Round the start button of a household robot, a lit ring shows its state. The part that makes this ring also guides the button and keeps it from falling out.

Heights in mm from the top of a small circuit board, on the button's axis:

- Board: carries a 6 mm square switch in the middle and lamps round it.
- Cover: underside at 7, outer face at 9, hole 16.1 across.
- Button: 12 across, with a flange of 14.2 whose top rests at 5.3. It may lift 0.4 and is pressed 0.25.
- Screw bosses leave a radius of 10 under the cover.
- The board is screwed up against the cover's bosses, and can hold this part in.
- Wet hands; 60,000 a year.

Light has to travel from the board to the outer face, so the part is a tube of clear polycarbonate, moulded in one piece and standing on the board.

Its barrel is 18.6 mm across and ends in a shoulder at 6.9 mm, just under the cover. Board and cover thus trap it without a screw. Above the shoulder a 15.8 mm neck fills the cover's hole and ends flush with the outer face.

The upper bore is 12.4 mm, which guides the button with 0.2 mm all round and leaves a visible ring 1.7 mm wide. Below it the bore opens to 15.3 mm for the flange. The step between them lies at 5.7 mm and stops the button after 0.4 mm of lift. Both bores widen slightly toward the board, so one core forms them.

The part doesn't keep out water from wet hands. It can creep through the 0.2 mm gap round the button to the switch, and through the 0.15 mm gap round the neck to the board. The board's designer is therefore asked for a sealed switch (IP67) of the same size and travel, and for clear lacquer, at most 0.05 mm thick, over the lamps and solder joints. The board has neither yet, and the robot shouldn't be made until it has both. The 0.1 mm between shoulder and cover leaves room for the lacquer under this part's foot. The lacquer has to be cured before this part goes on, as its solvent can crack polycarbonate.

The model, in CadQuery:

```python
"""Light guide. The top of the circuit board (the lid board), from which the heights above are counted, lies at Z = 71."""

import cadquery as cq

WALL = 2
TOP_Z = 80
BOARD_T = 1.6
BUTTON_D = 12
BUTTON_FLANGE = (14.2, 1.2)
GUIDE_D, GUIDE_BARREL, GUIDE_STEP_Z = 15.8, 18.6, 76.7
LID_BOARD_Z = 69.4
SWITCH_Z = LID_BOARD_Z + BOARD_T


def spun(profile):
    """A solid of revolution about z."""
    return cq.Workplane("XZ").polyline(profile).close().revolve(360, (0, 0, 0), (0, 1, 0))


def make_light_guide():
    bore, room, roof = BUTTON_D / 2 + 0.2, BUTTON_FLANGE[0] / 2 + 0.55, TOP_Z - WALL
    # a clear ring round the button, lit from the lid board
    return spun([
        (room + 0.08, SWITCH_Z),
        (GUIDE_BARREL / 2, SWITCH_Z),
        (GUIDE_BARREL / 2 - 0.1, roof - 0.1),
        (GUIDE_D / 2, roof - 0.1),
        (GUIDE_D / 2 - 0.03, TOP_Z),
        (bore, TOP_Z),
        (bore + 0.04, GUIDE_STEP_Z),
        (room, GUIDE_STEP_Z),
    ])


result = make_light_guide()
```
